A post has to hold up each side of a tube rack from the rim of a robot's deck.

- Datum: a point on the centre line of the deck rim, a 32 mm tube.
- The rack's rail, also 32 mm, passes 24 mm aft of this point, 84 mm inboard and 241 mm above it.
- Rim and rail are parallel and fall 6.8° toward the rear.
- If the robot rolls over, the post may take half its weight, 3.7 kN, along its length.
- Both sides of the robot need one, mirrored.
- Outdoors, with heat and spray.
- Yearly need: 24.

The load runs along the post, and the two centre lines are only 256 mm apart, so a straight tube is enough. With 32 × 2 mm mild steel the wall has 188 mm², and 3.7 kN makes 20 MPa. A thinner tube would carry it too, but the same size as rim and rail gives a full-width joint at both ends.

Each end is notched to 32.2 mm, along the direction of the tube it meets. The post then sits round both tubes with 0.2 mm of play and finds its own lean while it is welded.

Because rim and rail are parallel, both notches lie the same way. Turned over, the post fits the other side of the robot as well, so left and right need only one drawing and one saw set-up.

CAD program (build123d, mm):

```python
"""Cage post, as it stands on the robot's right side.

x runs to the rear from the front wheel's axle, y to the right from the robot's middle, z up from the floor.
The brief's datum on the rim is at (404.4, 389, 810.6).
"""

import math
from functools import cache
from build123d import *

LEFT, RIGHT = SIDES = (-1, 1)
SKIN_T = 3
DECK_Z = 797
DECK_SLOPE = 6.8
KINK_X = 357
DECK_R = 4
TUBE_D, TUBE_WALL, TUBE_R, STRUT_D, NOTCH_PLAY, HORN = 32, 2, 64, 20, 0.2, 6
RIM_Y, RIM_H, RIM_JOINT_X, RIM_CORNER_X, RIM_TIP, RIM_AFT, RIM_R = 389, 19.1, 280, -258, (-618, 125), 572, 110
HOOP_FOOT_X, KNEE, APEX, RAIL_UP_LEG = -215, (8, 332, 1030), (26, 160, 1320), 52
NOSE_RAIL, NOSE_RAIL_LANDS = [(-279, 295, 1020), (-510, 200, 938)], 46
RACK_START = (150, 1085)
RACK_L = 795
RACK_R = 110
FIRST_BAR_X = 110
UPPER_Y, UPPER_RISE, UPPER_KINK_U = 102, 80, 250
POST_FOOT_U, POST_TOP_U, STANCHION_Y = 45, 280, 130
BRACE = (224, 266)


def tan(degrees):
    return math.tan(math.radians(degrees))


def point(frame, *at):
    return (frame * Pos(*at)).position


def flip(p, side=LEFT):
    p = Vector(p)
    return Vector(p.X, side * p.Y, p.Z)


def along(a, b, distance):
    return Vector(a) + (Vector(b) - Vector(a)).normalized() * distance


def at_x(a, b, x):
    a, b = Vector(a), Vector(b)
    return a + (b - a) * ((x - a.X) / (b.X - a.X))


DECK_TOP = DECK_Z + SKIN_T
AFT = Pos(KINK_X, 0, DECK_Z - DECK_R) * Rot(0, DECK_SLOPE, 0) * Pos(0, 0, DECK_R)  # underside of the deck behind its kink
RACK = Pos(RACK_START[0], 0, RACK_START[1]) * Rot(0, DECK_SLOPE, 0)
RIM_Z = DECK_Z + RIM_H
RIM_CORNER, RIM_NOSE, HOOP_FOOT = Vector(RIM_CORNER_X, RIM_Y, RIM_Z), Vector(*RIM_TIP, RIM_Z), Vector(HOOP_FOOT_X, RIM_Y, RIM_Z)
JUNCTION = along(KNEE, APEX, RAIL_UP_LEG)
RACK_Y = JUNCTION.Y
RACK_KINK, UPPER_START = point(RACK, 0, RACK_Y, 0), Vector(APEX[0], UPPER_Y, APEX[2])
LEG_WAY, AFT_WAY, ACROSS = Vector(APEX) - Vector(KNEE), point(RACK, 1, 0, 0) - RACK.position, Vector(0, 1, 0)
FIRST_BAR = at_x(JUNCTION, RACK_KINK, FIRST_BAR_X)


def outline(corners):
    """A face through corners (x, y); a third number rounds the corner or, if negative, chamfers it."""
    if sum(a[0] * b[1] - a[1] * b[0] for a, b in zip(corners, corners[1:] + corners[:1])) < 0:
        corners = corners[::-1]
    with BuildSketch() as sketch:
        Polygon(*[c[:2] for c in corners], align=None)
        for x, y, size in (c for c in corners if len(c) > 2 and c[2]):
            corner = sketch.vertices().sort_by_distance((x, y, 0))[0]
            fillet(corner, size) if size > 0 else chamfer(corner, -size)
    return sketch.sketch


def slab(shape, z0, z1, plane=Plane.XY, mode=Mode.ADD):
    """Extrudes a sketch, or a list of corners, from z0 to z1 over a plane."""
    shape = outline(shape) if isinstance(shape, list) else shape
    extrude(plane.offset(z0) * shape, amount=z1 - z0, dir=plane.z_dir, mode=mode)


def pins(spots, d, z0, z1, plane=Plane.XY, mode=Mode.ADD):
    with BuildSketch() as sketch:
        with Locations(*spots):
            Circle(d / 2)
    slab(sketch.sketch, z0, z1, plane, mode)


def holes(spots, d, z0=-50, z1=50, plane=Plane.XY):
    pins(spots, d, z0, z1, plane, Mode.SUBTRACT)


def tube_path(points, radii):
    """Straights and bends of a centre line: (start, end) or (start, middle, end)."""
    points, runs = [Vector(p) for p in points], []
    here = points[0]
    for a, p, b, r in zip(points, points[1:], points[2:], radii):
        u, v = (a - p).normalized(), (b - p).normalized()
        half = math.radians(u.get_angle(v)) / 2
        runs += [(here, p + u * (r / math.tan(half))), (p + u * (r / math.tan(half)), p + (u + v).normalized() * (r / math.sin(half) - r), p + v * (r / math.tan(half)))]
        here = runs[-1][-1]
    return runs + [(here, points[-1])]


def swept(runs, d, bore=0, mode=Mode.ADD):
    with BuildLine() as path:
        for run in runs:
            Line(*run) if len(run) == 2 else ThreePointArc(*run)
    with BuildSketch() as section:
        Circle(d / 2)
        if bore:
            Circle(bore / 2, mode=Mode.SUBTRACT)
    sweep(Plane(runs[0][0], z_dir=runs[0][1] - runs[0][0]) * section.sketch, path.line, mode=mode)


def cage_tube(points, ends=(None, None), d=TUBE_D, radii=None):
    """A tube of the cage: its corners, and for each end the way of the tube that it is notched to."""
    points = [Vector(p) for p in points]
    notches = [(points[k], Vector(way).normalized()) for k, way in zip((0, -1), ends) if way is not None]
    for k, inner, way in zip((0, -1), (1, -2), ends):
        if way is not None:
            points[k] = along(points[k], points[inner], HORN)
    return {"points": points, "notches": notches, "d": d, "radii": radii or [TUBE_R] * (len(points) - 2)}


def both_halves(points):
    return [flip(p) for p in points] + [Vector(p) for p in points[::-1]]


def handed(side, points, ends, d=TUBE_D):
    return cage_tube([flip(p, side) for p in points], [flip(way, side) for way in ends], d)


def lower_rail(side):
    return cage_tube([flip(p, side) for p in (JUNCTION, RACK_KINK, point(RACK, RACK_L, RACK_Y, 0), point(RACK, RACK_L, 0, 0))], (flip(LEG_WAY, side), None), radii=[TUBE_R, RACK_R])


def nose_rail(side):
    return handed(side, [JUNCTION, *NOSE_RAIL, along(RIM_NOSE, RIM_CORNER, NOSE_RAIL_LANDS)], (LEG_WAY, RIM_NOSE - RIM_CORNER))


RIM_KINK = at_x(point(AFT, 0, RIM_Y, RIM_H), point(AFT, 1, RIM_Y, RIM_H), point(AFT, 0, 0, RIM_H).X + (point(AFT, 0, 0, RIM_H).Z - RIM_Z) / tan(DECK_SLOPE))
POST_ENDS = [point(AFT, POST_FOOT_U, RIM_Y, RIM_H), point(RACK, POST_TOP_U, RACK_Y, 0)]
CAGE = {
    "front_rim": cage_tube(both_halves([(RIM_JOINT_X, RIM_Y, RIM_Z), RIM_CORNER, RIM_NOSE])),
    "rear_rim": cage_tube(both_halves([(RIM_JOINT_X, RIM_Y, RIM_Z), RIM_KINK, point(AFT, RIM_AFT, RIM_Y, RIM_H)]), radii=[TUBE_R, RIM_R, RIM_R, TUBE_R]),
    "hoop": cage_tube(both_halves([HOOP_FOOT, KNEE, APEX]), [(1, 0, 0)] * 2),
    "left_lower_rail": lower_rail(LEFT),
    "right_lower_rail": lower_rail(RIGHT),
    "upper_rail": cage_tube(both_halves([UPPER_START, *[point(RACK, u, RACK_Y, UPPER_RISE) for u in (UPPER_KINK_U, RACK_L)]]), [ACROSS] * 2, radii=[TUBE_R, RACK_R, RACK_R, TUBE_R]),
    "left_nose_rail": nose_rail(LEFT),
    "right_nose_rail": nose_rail(RIGHT),
    "cage_post": cage_tube(POST_ENDS, [AFT_WAY] * 2),
    "cross_bar": cage_tube(both_halves([(0, RACK_Y, 0)]), [(1, 0, 0)] * 2),
    "stanchion": cage_tube([(FIRST_BAR_X, STANCHION_Y, DECK_TOP), (FIRST_BAR_X, STANCHION_Y, FIRST_BAR.Z)], (None, ACROSS)),
    "rail_upright": cage_tube([(0, 0, 0), (0, 0, UPPER_RISE)], [(1, 0, 0)] * 2, STRUT_D),
    "rail_brace": cage_tube([(BRACE[0], 0, 0), (BRACE[1], 0, UPPER_RISE)], [(1, 0, 0)] * 2, STRUT_D),
}
NOTCH_HALF = 52


def notched_tube(name):
    tube = CAGE[name]
    with BuildPart() as piece:
        swept(tube_path(tube["points"], tube["radii"]), tube["d"], tube["d"] - 2 * TUBE_WALL)
        for at, way in tube["notches"]:
            holes([(0, 0)], TUBE_D + NOTCH_PLAY, -NOTCH_HALF, NOTCH_HALF, Plane(at, z_dir=way))
    return piece.part


@cache
def make_cage_post():
    return notched_tube("cage_post")


result = make_cage_post()
```
